This turning cover closes the inboard side of a robot's wheel motor and carries one of its two bearings, with 80 N on it and the wheel's side thrust. Measured from the rim's end face, positive into the wheel, the rim is 128 mm outside with a 111 mm bore and six M3 threads on a 120 mm circle, a tyre surrounds it, and the bearing, 35 mm across, lies from -3 to 7 mm. A standing circuit board and leads begin at 3 mm between radii 24 and 50, a clip 25 mm across sits on the axle against the bearing's face at -3, and a fixed clamp stands at -11. The magnets run 0.5 mm from the stator; ten are needed a year, indoors.

With 0.5 mm between magnets and stator, what matters is that the bearing runs true to the rim. I turn the spigot, 110.95 mm across and 3 mm long, and the bearing seat in one chucking from 6061-T6.

The bearing's outer ring turns with the load on it, so it is pressed into a 34.98 mm seat, against a 2 mm shoulder. The shoulder's 29 mm bore clears the axle clip, and the boss ends at -5, 6 mm from the clamp.

The flange is 131 mm across, so it laps 1.5 mm over the tyre's edge and keeps the tyre from creeping off. Six countersunk M3 screws hold it.

Inside, the mill hollows the cover to leave 2.5 mm in front of the standing board. Six pockets go down to a 2 mm skin, between ribs 3 mm wide. Black anodising protects it, with the bearing seat and the spigot masked: a 10 µm coat would close the seat by about 10 µm and tighten the press by half.

The part in CadQuery (millimetres):

```python
"""Inner cover. z runs into the wheel, and the rim's end face lies at z = -22."""

from math import asin, cos, radians, sin, sqrt
import cadquery as cq

CLEARANCE = {3: 3.4, 4: 4.5, 5: 5.5, 6: 6.6}  # ISO 273 medium
RIM_END = 22
RIM_BORE = 111
COVER_T = 3
COVER_SCREWS = 6
INNER_PCD = 120
COUNTERSINK_D = 6.8
SPIGOT_PLAY = 0.05
LEAD_IN = 0.5
BEARING_D = 35
BEARING_W = 10
BEARING_SEAT = BEARING_D - 0.02
INNER_BEARING_Z = -25
BOSS_D, HUB_END, HUB_BORE, INNER_COVER_D, SPIGOT_L = 44, -27, 29, 131, 3
RIB_W, POCKET_CORNER_R = 3, 3.5
INNER_POCKET = (BOSS_D / 2 + 1, 52.5, -23)  # radii and floor
INNER_RIB_Z = -21.5


def rib_pocket(inner, outer, floor, height):
    """One of the six pockets between a cover's ribs, lying about the x axis."""
    half = radians(180 / COVER_SCREWS)

    def corner(wall, centre):
        """Where a corner's arc meets the rib and the round wall."""
        offset = RIB_W / 2 + POCKET_CORNER_R
        along = sqrt(centre**2 - offset**2)
        angle = half - asin(offset / centre)
        on_rib = (
            along * cos(half) + RIB_W / 2 * sin(half),
            along * sin(half) - RIB_W / 2 * cos(half),
        )
        return on_rib, (wall * cos(angle), wall * sin(angle))

    (xi, yi), (xj, yj) = corner(inner, inner + POCKET_CORNER_R)
    (xo, yo), (xp, yp) = corner(outer, outer - POCKET_CORNER_R)
    return (
        cq.Workplane("XY", origin=(0, 0, floor))
        .moveTo(xi, -yi)
        .lineTo(xo, -yo)
        .tangentArcPoint((xp, -yp), relative=False)
        .threePointArc((outer, 0), (xp, yp))
        .tangentArcPoint((xo, yo), relative=False)
        .lineTo(xi, yi)
        .tangentArcPoint((xj, yj), relative=False)
        .threePointArc((inner, 0), (xj, -yj))
        .tangentArcPoint((xi, -yi), relative=False)
        .close()
        .extrude(height)
    )


spigot, back, spigot_to, c = (RIM_BORE - SPIGOT_PLAY) / 2, -RIM_END - COVER_T, -RIM_END + SPIGOT_L, LEAD_IN
boss_to = INNER_BEARING_Z + BEARING_W
inner, outer, floor = INNER_POCKET

# the profile includes room for the Hall board; its seam lies along a rib
cover = (
    cq.Workplane("XZ")
    .polyline([
        (HUB_BORE / 2, HUB_END), (BOSS_D / 2, HUB_END), (BOSS_D / 2 + back - HUB_END, back), (INNER_COVER_D / 2, back), (INNER_COVER_D / 2, -RIM_END),
        (spigot, -RIM_END), (spigot, spigot_to - c), (spigot - c, spigot_to),
        (outer, spigot_to), (outer, INNER_RIB_Z), (inner, INNER_RIB_Z), (inner, spigot_to),
        (BOSS_D / 2, spigot_to), (BOSS_D / 2, boss_to), (BEARING_SEAT / 2 + c, boss_to),
        (BEARING_SEAT / 2, boss_to - c), (BEARING_SEAT / 2, INNER_BEARING_Z), (HUB_BORE / 2, INNER_BEARING_Z)])
    .close()
    .revolve(360, (0, 0, 0), (0, 1, 0))
    .rotate((0, 0, 0), (0, 0, 1), 180 / COVER_SCREWS)
)

cover = (
    cover.copyWorkplane(cq.Workplane(cq.Plane((0, 0, back), (1, 0, 0), (0, 0, -1))))
    .polarArray(INNER_PCD / 2, 0, 360, COVER_SCREWS)
    .cskHole(CLEARANCE[3], COUNTERSINK_D, 90, COVER_T)
)

# six pockets between low ribs
pocket = rib_pocket(inner, outer, floor, INNER_RIB_Z - floor).val()
pockets = (
    cq.Workplane("XY")
    .polarArray(0, 0, 360, COVER_SCREWS)
    .eachpoint(lambda loc: pocket.moved(loc))
)
cover = cover.cut(pockets, clean=False)

result = cover
```
